A robot joint leads its wires through the middle of its motor, in a tube that turns with the output at up to 30 rpm while the motor's hollow shaft, 11.2 mm in bore, spins round it. Taking the output flange's inner face as zero, the tube is held in the flange's 10 mm bore, which runs 6.9 mm back from there. It carries an encoder ring of 10 mm bore from 81.9 to 86.5 mm, locked by an M2 set screw at 84.9, then runs in a 10 mm ball bearing from 87.8 to 91.8, where it must be free to slide 0.8 mm each way. A plastic guard of 9.78 mm bore, 2 mm deep, snaps on from 92.6 mm. Plugs 7.8 mm across have to pass through it, and we need 6,000 a year.

The plug sets the bore at 8.5 mm and the spinning shaft limits the outside, so drawn stainless tube of 10.5 mm fits between them with 0.35 mm of air and a 1 mm wall. Only the ends need turning, and the steel needs no coating in the bore.

One end is turned to 10.05 mm and pressed into the flange; its tip stands 0.2 mm back from the flange's outer face. The other end is a 9.98 mm journal on which ring and bearing slide. Its shoulder stops 0.8 mm short of the encoder ring, so the ring can be set to its reader and isn't pushed by the tube.

The set screw bears on a small milled flat, 0.19 mm deep, so its burr can't jam the ring. A 1 mm wide groove of 9.6 mm diameter leaves a barb at the tip, and that holds the guard. The wall there is still 0.55 mm.

The guard covers the bore's edge at that end, but at the flange end the wires rub on the bare edge as the joint turns. A sharp one can cut their insulation, so it is rounded to a 0.3 mm radius, for which the 0.78 mm wall has room beside the 0.3 mm chamfer outside. The flange's own edge stands 0.2 mm further out, where a wire pulled hard sideways can reach it, so the flange's designer is asked to round that to 0.2 mm. The tube's grip begins behind it and loses nothing.

The model, in CadQuery:

```python
"""Large wire tube. The flange's inner face, the brief's zero, is at z = -52 here; z points to the guard."""

import cadquery as cq

SEAM_GAP = 0.4
BRIGHT_RIM = 1
FLANGE_WEB = 1.5
COIL_END = 3
TUBE_OUTSIDE, TUBE_END, TUBE_BORE, TUBE_PRESS, TUBE_PLAY, TUBE_GROOVE, TUBE_FLAT = 10.5, 10, 8.5, 0.05, 0.02, 9.6, 4.8  # wire tube
TUBE_BEARING, TUBE_BEARING_FLANGE = (10, 15, 4), (16.5, 0.8)  # F6700
TUBE_SINK = 0.2  # the tube's foot stands back from the flange's face
TUBE_FLOAT = 0.8  # each way: gear, housing, standoffs and board put the tube's end up to 0.6 off its level
PLATE_EAR = 3
READ_GAP = 1.3
SET_SCREW_Z = 3
FLAT_WIDTH = 4
BOARD = 1.6
LOWER_STANDOFF = 13
UPPER_STANDOFF = 8
GUARD_GRIP = 2


class Module:
    """One size of joint. Its origin is where barrel and port axes cross; z points to the cap and x to the port."""

    def __init__(s, nose, flange, gear_length, stack, bearing, seal_width):
        # levels along the barrel, from the output to the cap
        s.seam = -nose - SEAM_GAP - BRIGHT_RIM
        s.web = s.seam - FLANGE_WEB
        s.gear_z = -nose + flange
        s.floor = s.gear_z + gear_length
        s.seal_z = s.floor + 1
        s.front_z = s.seal_z + seal_width + 0.5
        s.hub_z = s.front_z + bearing[2]
        s.stack_z = s.hub_z + 1 + COIL_END
        s.seat = s.stack_z + stack + COIL_END + 1
        s.board_z = s.seat + PLATE_EAR + LOWER_STANDOFF
        s.board_top = s.board_z + BOARD
        s.output_ring_z = s.board_top + READ_GAP
        s.cover_z = s.board_top + UPPER_STANDOFF
        s.steady_z = s.cover_z - TUBE_BEARING_FLANGE[1]
        s.guard_z = s.steady_z + TUBE_BEARING[2] + TUBE_FLOAT


LARGE = Module(nose=56, flange=4, gear_length=26.5, stack=16, bearing=(20, 32, 7), seal_width=4)


def wire_tube_section(s):
    bore, end, body, top = TUBE_BORE / 2, (TUBE_END + TUBE_PRESS) / 2, TUBE_OUTSIDE / 2, s.guard_z + GUARD_GRIP
    shoulder, journal = s.output_ring_z - TUBE_FLOAT, (TUBE_END - TUBE_PLAY) / 2  # encoder ring and bearing slide on the journal
    foot = s.web + TUBE_SINK
    return [(bore, foot), (end, foot), (end, s.gear_z), (body, s.gear_z), (body, shoulder), (journal, shoulder), (journal, top), (bore, top)]


s = LARGE

tube = (
    cq.Workplane("XZ")
    .polyline(wire_tube_section(s))
    .close()
    .revolve(360, (0, 0, 0), (0, 1, 0))
)
tube = tube.faces("<Z").edges(cq.selectors.RadiusNthSelector(-1)).chamfer(0.3)
tube = tube.faces(">Z").edges(cq.selectors.RadiusNthSelector(-1)).chamfer(0.3)
tube = tube.faces("<Z").edges(cq.selectors.RadiusNthSelector(0)).fillet(0.3)  # the bore's edge at the foot, where the wires rub and no guard covers it

groove = cq.Workplane("XY", origin=(0, 0, s.guard_z)).circle(TUBE_END).circle(TUBE_GROOVE / 2).extrude(1)
tube = tube.cut(groove)  # leaves a barb for the guard

flat = cq.Workplane("XY").box(2, TUBE_END, FLAT_WIDTH).translate((TUBE_FLAT + 1, 0, s.output_ring_z + SET_SCREW_Z))
tube = tube.cut(flat)  # the flat for the encoder's set screw

result = tube
```
